In a fuel tank, a float arm swings on a fixed stud and pulls an upright rod. This part joins the three. Datum: the stud's axis, x along the arm.
- Stud: 6.96 mm, with a 0.4 mm fillet at its collar. Collar and retaining washer stand 13.5 mm apart.
- Float arm: tube of 9.5 mm outside diameter, float centre at x 380.
- Rod: ends in a round 4.3 mm link on a 2 mm pin, 7 mm behind the stud and 8° above the arm's line, midway along the stud. The pin is fixed in this part.
- Swing: 40° above level to 35.3° below.
- Stops touch between x 28.5 and 38, 6.25 mm above and below the arm's axis.
- Worst load: 10 N on the float in any direction.
- In fuel, never lubricated. 1,000 a year.

The part needs two true pivots close together and a firm grip on the tube. It is milled from 13 mm square brass bar (C360), which runs on a stainless stud without oil, and is nickel-plated. Both pivots are reamed in one jig after plating, so that bare brass, not nickel, runs on the stud.

The 13 mm width leaves 0.5 mm of end play and resists the 3.8 N·m of a side knock. A 4.8 mm slot takes the rod's link between two 4.1 mm cheeks, so the pin is held on both sides. It is open at the back and reaches 1.5 mm past the stud's axis, which lets the link move up and down as the arm swings. A countersink on the collar side clears the stud's fillet.

The front is turned to 12.5 mm and reaches x 38, which gives the stops their contact. It is bored 9.6 mm, 26 mm deep, for the tube; two cross holes of 2.1 mm take rivets.

The model, in FreeCAD:

```python
"""Fulcrum."""

from math import cos, radians, sin

import FreeCAD as App
import Part
from FreeCAD import Vector

PIN_D = 2
PIN_L = 13
PIN_HEAD = 2.6
FORK_W = 4.8
CRANK, CRANK_LAG = 7, 8  # the rod's pin stands above the arm's line, so that its link clears the stud at full
AXLE_D = 7
AXLE_FILLET = 0.4
FULCRUM_W, FULCRUM_HALF, FULCRUM_D, FULCRUM_REACH, FORK_ROOT = PIN_L, 10.5, 12.5, 38, 1.5
ARM_D = 9.5
ARM_START = 12
ARM_RIVETS = (17, 23.5)
ARM_HOLE = 2.1

X, Y = Vector(1, 0, 0), Vector(0, 1, 0)


def polar(r, angle):
    return r * cos(radians(angle)), r * sin(radians(angle))


CRANK_PIN = polar(CRANK, 180 - CRANK_LAG)


def make_peened_pin(length):
    """A pin along z, flush at both ends in its countersinks."""
    head = (PIN_HEAD - PIN_D) / 2
    shank = Part.makeCylinder(PIN_D / 2, length, Vector(0, 0, -length / 2))
    lower = Part.makeCone(PIN_HEAD / 2, PIN_D / 2, head, Vector(0, 0, -length / 2))
    upper = Part.makeCone(PIN_D / 2, PIN_HEAD / 2, head, Vector(0, 0, length / 2 - head))
    return shank.multiFuse([lower, upper])


def blind_hole(d, depth):
    """A drilled hole along x from the arm's end, with the drill's point."""
    bottom = FULCRUM_REACH - depth
    bore = Part.makeCylinder(d / 2, depth, Vector(bottom, 0, 0), X)
    point = Part.makeCone(0, d / 2, 0.3 * d, Vector(bottom - 0.3 * d, 0, 0), X)
    return bore.fuse(point)


barrel = Part.makeCylinder(FULCRUM_D / 2, FULCRUM_REACH, Vector(0, 0, 0), X)
rivet_holes = [
    Part.makeCylinder(ARM_HOLE / 2, 2 * FULCRUM_W, Vector(x, -FULCRUM_W, 0), Y)
    for x in ARM_RIVETS
]
fork = Part.makeBox(
    2 * FULCRUM_HALF, FULCRUM_W, FORK_W,
    Vector(FORK_ROOT - 2 * FULCRUM_HALF, -FULCRUM_W / 2, -FORK_W / 2),
)

axle_hole = Part.makeCylinder(AXLE_D / 2, FULCRUM_W, Vector(0, 0, -FULCRUM_W / 2))
axle_countersink = Part.makeCone(
    AXLE_D / 2 + AXLE_FILLET, AXLE_D / 2, AXLE_FILLET, Vector(0, 0, -FULCRUM_W / 2)
)  # clears the stud's fillet

fulcrum = Part.makeBox(
    2 * FULCRUM_HALF, FULCRUM_W, FULCRUM_W,
    Vector(-FULCRUM_HALF, -FULCRUM_W / 2, -FULCRUM_W / 2),
).fuse(barrel)
fulcrum = fulcrum.cut(blind_hole(ARM_D + 0.1, FULCRUM_REACH - ARM_START))
for hole in rivet_holes:
    fulcrum = fulcrum.cut(hole)
fulcrum = fulcrum.cut(fork)
fulcrum = fulcrum.cut(axle_hole).cut(axle_countersink)
fulcrum = fulcrum.cut(make_peened_pin(PIN_L).translated(Vector(*CRANK_PIN, 0)))

result = fulcrum.removeSplitter()
Part.show(result)
```
